A blasting crawler's frame has a 20 mm cross rod with a hose bracket in its middle. This part keeps the bracket centred between two upright plates.

- Datum: the bracket's side face, at 0 along the rod. The upright plate's face lies at 66 mm.
- It slides on the 20 mm rod, which is stainless steel.
- Screws in the rod's ends clamp the whole stack with up to 15 kN, and this part passes that on.
- The upright runs on above and below the rod. Behind the rod its edge is a round lobe of 19 mm radius about it, and elsewhere the plate reaches further.
- The bracket's flat side face is narrowest above the rod, where it reaches 13.5 mm from the rod's axis.
- Nothing may reach further than 30 mm from the rod's axis, because a hinge bracket swings there.
- Outdoors, in salt spray.
- 80 a year.

The part is a strut in compression with a hole through it, so I turn it from 6061 bar and part it off. It is 66 mm long, which sets the bracket's place, and its 20.2 mm bore slides over the rod.

The main body is 34 mm across, so it stands fully on the upright's 38 mm lobe. Towards the bracket it necks to 28 mm for the first 24 mm. The smallest bearing face is there: inside its 0.5 mm chamfers it runs from 21.2 to 27 mm, which is 220 mm². 15 kN on that is 68 MPa, well under what 6061-T6 yields at.

A collar, 46 mm across and 5 wide, follows the neck. At 23 mm radius it stays inside the 30 mm allowed. The neck is turned in a second chucking.

Left bare, the sleeve would corrode in salt spray where it touches the stainless rod. So I have it anodised 20 µm thick and sealed, after all turning. That takes about 0.02 mm off the bore, and the 20.18 mm left still slides on the rod. It goes on the rod with grease, which keeps salt water out of the gap.

The model, in build123d:

```python
"""Cross sleeve, of 6061-T6, anodised 20 µm thick and sealed; it goes on the rod with grease."""

from build123d import *

LEAD = 0.5  # lead-in chamfer
ROD_HOLE_D = 20.2  # as turned; the anodising takes 0.02 off it
SLEEVE_D, SLEEVE_NECK_D, SLEEVE_RING_D, SLEEVE_RING_AT, SLEEVE_RING_W = 34, 28, 46, 24, 5
POST_T = 60
TOWER_X = 102
TOWER_T = 12


def half_section(*corners):
    """Half the section of a round piece through corners (diameter, z) or (diameter, z, chamfer)."""
    points, outline = [Vector(c[0] / 2, c[1]) for c in corners], []
    for k, (corner, point) in enumerate(zip(corners, points)):
        neighbours = (points[k - 1], points[(k + 1) % len(points)])
        outline += [point + (n - point).normalized() * corner[2] for n in neighbours] if len(corner) > 2 else [point]
    with BuildSketch(Plane.XZ) as section:
        with BuildLine():
            Polyline(*outline, close=True)
        make_face()
    return section.sketch


bore, length, ring = ROD_HOLE_D, TOWER_X - (TOWER_T + POST_T) / 2, SLEEVE_RING_AT + SLEEVE_RING_W
with BuildPart() as sleeve:
    revolve(half_section((bore, 0, LEAD), (SLEEVE_NECK_D, 0, LEAD), (SLEEVE_NECK_D, SLEEVE_RING_AT), (SLEEVE_RING_D, SLEEVE_RING_AT, LEAD), (SLEEVE_RING_D, ring, LEAD), (SLEEVE_D, ring),
                         (SLEEVE_D, length, LEAD), (bore, length, LEAD)), Axis.Z)

result = sleeve.part
```
